In a walking robot, a cross shaft above the hip links both thighs through chains and drives both arms. One is needed a year.

Positions are from midway between the shaft's two bearings, with left positive:
- It swings about 30° each way in two ball bearings, 10 × 22 × 6, whose facing sides lie at ±93 mm. The shaft must locate itself between them.
- Two inner chain sprockets have 3 mm cross pins at ±69 mm. An outer one, beyond the left bearing, has its pin at +107 mm and its chain at +115 mm.
- Two cranks have 3 mm cross pins at ±49.4 mm, square to the way the cranks point. The sprockets' pins lie 5° off that way, anticlockwise as seen from the left.
- All hubs are bored to suit the shaft.
- Worst torque is 16 N m, with 875 N of chain pull.
- It may reach 120 mm to the left and 110 mm to the right.
- Dry indoor use.

The overhung sprocket decides the material. At its cross hole the chain pulls 8 mm further out, so 875 N × 8 mm bends a 10 mm journal that a 3 mm hole has cut to about 48 mm³. With 16 N m of torsion added, the nominal stress is about 240 MPa. Quenched and tempered 42CrMo4 bears that with a good margin, and it can be turned and ground as bought.

Between the bearings I leave the shaft at 12 mm. The step to 10 mm makes a shoulder at each end, 185.7 mm apart, which leaves 0.15 mm of play at each bearing and needs no rings. A 12 mm shoulder also touches only the inner ring. The outer sprocket goes on last, over the 10 mm end, so that end runs on to 117 mm; the other stops at 103 mm.

All five cross holes are 3 mm and go right through. Half-millimetre chamfers at the ends lead the bearings on.

The part in CadQuery (millimetres):

```python
"""Aux shaft."""

import cadquery as cq

SIDES = LEFT, RIGHT = -1, 1
STRIDE = 18
TUBE = 25
LEAD = 0.5
END_PLAY = 0.15
PIN_D = 3  # spring pins, ISO 8752
AUX_BEARING = (10, 22, 6)
FLANGE_T = 1.1
RING_CORNER = 0.3
LEG_Y = 88
AUX_D, AUX_ENDS = 12, (-117, 103)
AUX_LIP = 1.5
HIP_TEETH = 25
AUX_TEETH = 18
CHAIN_Y = 27  # from a leg's middle
AUX_PHASE = 210
AUX_ANGLE = -STRIDE * HIP_TEETH / AUX_TEETH
PINION_PIN = 8
UPRIGHT_Y = 62
SHOULDER_OUT = 5
SHOULDER_Y = UPRIGHT_Y + SHOULDER_OUT
CRANK_T = 7
CRANK_BOSS = 0.5
CRANK_Y = SHOULDER_Y - TUBE / 2 - FLANGE_T - CRANK_BOSS - CRANK_T


def shaft(d, low, high, lead=LEAD):
    return (
        cq.Workplane("XY", origin=(0, 0, low))
        .circle(d / 2)
        .extrude(high - low)
        .edges("%CIRCLE")
        .chamfer(lead)
    )


SPROCKET_PLANES = [(LEFT, LEFT), (LEFT, RIGHT), (RIGHT, LEFT)]  # each chain's leg, and the side of it on which it runs
PINION_TURN = AUX_PHASE + AUX_ANGLE  # of the sprockets' pins, from the cranks
AUX_SHOULDER = LEG_Y + TUBE / 2 - AUX_LIP - AUX_BEARING[2] - END_PLAY


def make_aux_shaft():
    """Along z, which points to the robot's left from midway between the bearings; the cranks point along -x. Its shoulders locate it between its bearings."""
    sprocket_pins = (
        cq.Workplane("YZ")
        .pushPoints([(0, -s * LEG_Y - way * (CHAIN_Y - PINION_PIN)) for s, way in SPROCKET_PLANES])
        .circle(PIN_D / 2)
        .extrude(TUBE / 2, both=True)
        .rotate((0, 0, 0), (0, 0, 1), PINION_TURN)
    )
    crank_pins = (
        cq.Workplane("XZ")
        .pushPoints([(0, s * (CRANK_Y + CRANK_T / 2)) for s in SIDES])
        .circle(PIN_D / 2)
        .extrude(TUBE / 2, both=True)
    )
    return (
        shaft(AUX_BEARING[0], -AUX_ENDS[1], -AUX_ENDS[0])
        .union(shaft(AUX_D, -AUX_SHOULDER, AUX_SHOULDER, RING_CORNER))
        .cut(sprocket_pins)
        .cut(crank_pins)
    )


result = make_aux_shaft()
```
